This piece forms the sealing end of a CF40 vacuum port. A loose clamp ring presses it against a copper gasket. Depths are measured back from the bolting face.

- Gasket: 48.15 mm across, 2 mm thick. The standard asks for a knife tip 41.9 mm across at depth 0.65, a 20° flank outside it and a vacuum floor at depth 1.2.
- Clamp ring: 48.3 mm recess with a 0.2 mm mouth chamfer; flat seat at depth 7, from 41.0 to 47.7 mm diameter. It turns on this piece, slides off backwards, and hangs about 0.4 mm low on its return.
- Tube from behind: 40 ± 0.1 mm outside, 37 mm bore, square end at depth 5, with a 0.2 mm chamfer on its outer edge only. The joint must be leak-tight, with no pocket open to vacuum.
- Closing force 40 kN; 400 N sideways at the face.
- 1 × 10⁻¹¹ mbar, baked at 450 °C.
- 1,500 a year.

The seat at depth 7 and the tip at 0.65 make the piece 6.35 mm high. I turn it from 304L bar, which welds well and stands the bake, and cut the knife edge last so that no jaw touches it. A 0.1 mm land on the tip lets its height be gauged.

Behind, a socket 40.2 mm across and 2 mm deep takes the tube on a shoulder, with the 37 mm bores flush. A TIG seam from inside closes the joint and leaves the socket gap open to air. It lies 3.8 mm behind the vacuum floor, clear of the knife.

The outside is 48.15 mm, a running fit. The rear 2.5 mm tapers at 10°: with play and mouth chamfer it catches 0.72 mm of sag, against the 0.4 mm expected. The remaining 2.7 mm land has a diagonal of 48.23 mm, so a tilted ring cannot wedge across it. The back bears on 435 mm², giving 92 MPa.

The part in build123d (millimetres):

```python
"""Insert. Knife-edge ring, its tip on z = 0."""

from math import radians, tan
from build123d import *

RECESS_D = 48.3
KNIFE_D = 41.9
KNIFE_DEPTH = 0.65
TIP_W = 0.1  # land on the tip, on which its height is gauged
FLOOR_DEPTH = 1.2
FLANK_ANGLE = 20  # sealing flank, from the face
STEEP_ANGLE = 70  # inner side of the knife, from the face
SEAT_DEPTH = 7  # where the clamp ring's seat bears on the insert
TUBE_D = 40
TUBE_WALL = 1.5
BORE_D = TUBE_D - 2 * TUBE_WALL
EDGE_BREAK = 0.2
INSERT_D = RECESS_D - 0.15  # running fit in the recess
LEAD_ANGLE = 10  # rear taper: lifts a sagging ring, and clears the seat's fillet
LEAD_L = 2.5  # leaves a land too short for a cocked ring to wedge on
SOCKET_D = TUBE_D + 0.2
SOCKET_DEPTH = 2
INSERT_FILLET = 0.2  # socket corner and root of the knife
INSERT_H = SEAT_DEPTH - KNIFE_DEPTH
KNIFE_H = FLOOR_DEPTH - KNIFE_DEPTH
TIP_INNER_D, TIP_OUTER_D = KNIFE_D - TIP_W, KNIFE_D + TIP_W
ROOT_D = TIP_INNER_D - 2 * KNIFE_H / tan(radians(STEEP_ANGLE))
FLANK_H = (INSERT_D - TIP_OUTER_D) / 2 * tan(radians(FLANK_ANGLE))
BACK_D = INSERT_D - 2 * LEAD_L * tan(radians(LEAD_ANGLE))


def circle_edge(piece, diameter, z):
    """The round edge of that diameter at height z."""
    circles = piece.edges().filter_by(GeomType.CIRCLE)
    return circles.filter_by(lambda e: abs(2 * e.radius - diameter) + abs(e.arc_center.Z - z) < 0.001)


with BuildPart() as insert:
    # Section with the CF40 knife edge and the ring's lead-in
    with BuildSketch(Plane.XZ):
        Polygon(
            (BORE_D / 2, KNIFE_H),
            (ROOT_D / 2, KNIFE_H),
            (TIP_INNER_D / 2, 0),
            (TIP_OUTER_D / 2, 0),
            (INSERT_D / 2, FLANK_H),
            (INSERT_D / 2, INSERT_H - LEAD_L),
            (BACK_D / 2, INSERT_H),
            (BORE_D / 2, INSERT_H),
            align=None,
        )
    revolve(axis=Axis.Z)
    fillet(circle_edge(insert, ROOT_D, KNIFE_H), INSERT_FILLET)

    # Weld socket for the tube
    with BuildSketch(Plane.XY.offset(INSERT_H)):
        Circle(SOCKET_D / 2)
    extrude(amount=-SOCKET_DEPTH, mode=Mode.SUBTRACT)
    fillet(circle_edge(insert, SOCKET_D, INSERT_H - SOCKET_DEPTH), INSERT_FILLET)
    chamfer(circle_edge(insert, SOCKET_D, INSERT_H) + circle_edge(insert, BORE_D, KNIFE_H), EDGE_BREAK)

result = insert.part
```
